We need the piece that holds a hinged base open at 15, 22 or 30 degrees. Measure from the hinge axis, x toward the free end, with the base shut.

It swings in two eyes under the upper slab, 306 mm out and 2 mm below the axis. Each eye is 18 mm wide with a 6.3 mm bore, centred 23 mm either side of the middle. Its far end drops into notches across the lower slab at x 378, 438 and 473, each 10 mm wide, 88 mm long and 14 mm deep from the slab's top, which lies 3 mm below the axis. On the side toward the hinge each notch slopes up at 45 degrees from its floor to the track's, which makes room for the legs.

Shut, it must lie in a track 94 mm wide and 8 mm deep, from x 326 to 514, and its pivot end in a pocket 112 mm wide and 17 mm deep, from x 38 to 341, which runs into the track. An 8 mm stop post stands on the centreline at x 362, inside it. Along its length it carries 250 N at the lowest slope. A release tab is welded to one side later. Indoor use; 2,000 a year.

The post on the centreline and the two eyes call for an open frame, and one bent rod gives that without joints. I take 6 mm stainless, which runs in the 6.3 mm eyes and needs no coating to wear off in the notches.

From pivot to bar it is 200 mm. That puts the bar at the three notches for the three slopes, and still inside the track when shut. The legs are 80 mm apart on centre, 86 mm overall, so the bar fits the 88 mm notch.

The top ends turn inward and stop 22 mm apart. An 18 mm eye passes through that gap and slides outward onto its end, so the frame never has to be sprung open.

Each leg takes 125 N. Between eye and leg that acts over 17 mm: 2.1 N m on 21 mm³, or 100 MPa. Buckling of a 200 mm leg starts near 3,000 N. The corners are bent to a 9 mm centreline radius.

The part in FreeCAD (millimetres):

```python
"""Prop, lying flat. The origin is the middle of its pivot axis, 306 mm out from the hinge axis and 2 mm below it; x runs toward the bar."""

import math
import FreeCAD as App
import Part
from FreeCAD import Vector

PROP_D = 6
PROP_L = 200
PROP_W = 80
PROP_R = 9
PROP_END = 11


def polar(r, angle, about=(0, 0)):
    return Vector(about[0] + r * math.cos(math.radians(angle)), about[1] + r * math.sin(math.radians(angle)), 0)


# centre of each bend and the angle at which its arc starts
bends = [((PROP_R, PROP_R - PROP_W / 2), 180), ((PROP_L - PROP_R, PROP_R - PROP_W / 2), 270),
         ((PROP_L - PROP_R, PROP_W / 2 - PROP_R), 0), ((PROP_R, PROP_W / 2 - PROP_R), 90)]

start = Vector(0, -PROP_END, 0)
end = Vector(0, PROP_END, 0)

edges = []
last = start
for centre, angle in bends:
    a, b, c = (polar(PROP_R, angle + turned, centre) for turned in (0, 45, 90))
    edges.append(Part.LineSegment(last, a).toShape())
    edges.append(Part.Arc(a, b, c).toShape())
    last = c
edges.append(Part.LineSegment(last, end).toShape())

path = Part.Wire(edges)
profile = Part.Wire([Part.makeCircle(PROP_D / 2, start, Vector(0, -1, 0))])

result = path.makePipeShell([profile], True, False)
Part.show(result)
```
